- The body of a small vacuum tank in a battery glass lifter. Each lifter has two, side by side, so 600 a year.
- Volume: at least 0.65 L. Pressure: up to 85 kPa below the air outside.
- Datum: the housing's floor, on which it lies.
- Room for each tank: 90 mm wide, and 107 mm from floor to cover. A strap and its padding need 4 mm of that height.
- Along its length there is 125 mm between a frame tube and the housing's wall, including the closing plates.
- A 6 mm plate with the ports is welded on one end, and a 3 mm plate on the other. Both are cut to suit the shell and must weld airtight.

The room is a box, so a rectangular tank uses it best. A length of 80 x 100 x 2 mm steel tube already gives four of its six sides, and needs only two square saw cuts. S235 is enough, and it welds tight.

Laid with its 100 mm side upright, it leaves 7 mm under the cover, more than the strap needs. Two side by side take 160 mm.

Cut 100 mm long, it holds 76 x 96 x 100 mm = 0.73 L. With both end plates the tank is 109 mm long, which fits the 125 mm with some room for handling.

The tall flat wall is the weak place under vacuum. Taken as a long strip held at its edges, it sees 0.085 x 96² / (2 x 2²) = 98 MPa. The end plates support it as well, so the true figure is lower.

All openings are left to the end plate, so the shell has no holes to seal.

The part in CadQuery (millimetres):

```python
"""Tank shell, along x from the end that takes the 6 mm plate. The origin is in the middle of the section, so the housing's floor is at z = -50."""

import cadquery as cq

TANK_W = 80
TANK_H = 100
TANK_WALL = 2
TANK_L = 100
BEAM_WALL = 5


def tube_corner(wall):
    """Outer corner radius: twice the wall for cold-formed tube to EN 10219, as here; 1.5 times for 5 mm hot-finished tube to EN 10210."""
    return (1.5 if wall == BEAM_WALL else 2) * wall


def box_section(w, h, wall):
    return (
        cq.Sketch()
        .rect(w, h)
        .vertices()
        .fillet(tube_corner(wall))
        .reset()
        .face(
            cq.Sketch()
            .rect(w - 2 * wall, h - 2 * wall)
            .vertices()
            .fillet(tube_corner(wall) - wall),
            mode="s",
        )
    )


result = cq.Workplane("YZ").placeSketch(box_section(TANK_W, TANK_H, TANK_WALL)).extrude(TANK_L)
```
